Toy locomotives slip on smooth plastic track; this part gives the driven wheels their grip.
- Wheel rim: 24 mm across and 7 mm wide, between a bead 25.2 mm across and a flange 30.4 mm across. Six half-round grooves, 2.4 mm across, are centred on the rim's surface. The part goes on over the bead by hand and must not creep round.
- Axle height: 16 mm above the running strip.
- Strip: plastic, with cross ribs 0.4 mm high at 1 mm pitch. The gaps between them are V-shaped, 0.5 mm wide at the top.
- Load: about 0.85 N on each wheel, which should pull about 0.7 N before it slips.
- Use: indoors, by small children.
- Quantity: 200 a year.

Pulling 0.7 N under 0.85 N needs a friction coefficient of about 0.8, which soft rubber on ribbed plastic can reach; it is still to be tested. I use natural rubber, pressed in a simple two-plate mould. The shape has one constant section along its axis, so the mould can part at a side face and no flash lies on the tread.

The tread is 31.4 mm across as moulded, and 32 mm on the wheel, with 48 saw teeth, 0.5 mm high. Their pitch there is 32π / 48 = 2.1 mm, close to two of the track's ribs, but their flat tips are 0.8 mm wide and the gaps only 0.5 mm, so the teeth ride on the ribs and can't settle between them. The pull rests on the rubber's friction.

A tread moulded 32 mm across would stand 16.3 mm from the axle's middle once it is stretched onto the rim, and lift the axle 0.3 mm above the height asked for. So I mould it 31.4 mm across: the rubber keeps its volume, and on the wheel the tread stands √(15.7² − 11.6² + 12²) = 16.0 mm from the axle's middle.

The bore is 23.2 mm. On the 24 mm rim it is stretched by about 3%, enough to hold as it runs, while it still passes the bead by hand. Six round keys reach 0.8 mm into the rim's grooves, which are 1.2 mm deep, and carry the torque, so the tyre can't creep. It is 7 mm wide, to fill the rim.

What goes on by hand also comes off by hand. A loose tyre is soft and, at 31.4 mm across, drops right into the 31.7 mm gauge for small parts. A small child could choke on it. The stretch alone doesn't prevent this, so I have the tyre glued to the printed PLA rim all round with cyanoacrylate. This glue grips rubber within seconds, so the tyre goes on dry; then its outer edge is lifted bit by bit and the glue is run under it. A worn tyre is replaced together with its wheel. A glued wheel must still stand a 90 N pull on its tyre before any locomotive goes to a child.

The model, in CadQuery:

```python
"""Tyre. Saw-toothed for grip on the track's ribs, and drawn as moulded: on the wheel it is stretched by 3% and glued to the rim."""

import math

import cadquery as cq

TREAD_D = 31.4  # as moulded; the stretch makes it 32 on the wheel
RIM_D = 24
TYRE_W, TYRE_TEETH, TOOTH_H, TYRE_KEYS, KEY_D, TYRE_STRETCH = 7, 48, 0.5, 6, 2.4, 0.8

turn = math.radians(360 / TYRE_TEETH)
tooth = ((TREAD_D / 2, -0.2), (TREAD_D / 2, 0.2), (TREAD_D / 2 - TOOTH_H, 0.5))
tread = [
    (r * math.cos((k + part_turn) * turn), r * math.sin((k + part_turn) * turn))
    for k in range(TYRE_TEETH)
    for r, part_turn in tooth
]

result = (
    cq.Workplane("XY")
    .polyline(tread)
    .close()
    .moveTo(0, 0)
    .circle((RIM_D - TYRE_STRETCH) / 2)
    .extrude(TYRE_W)
    .polarArray(RIM_D / 2, 0, 360, TYRE_KEYS)
    .circle(KEY_D / 2)
    .extrude(TYRE_W)
)
```
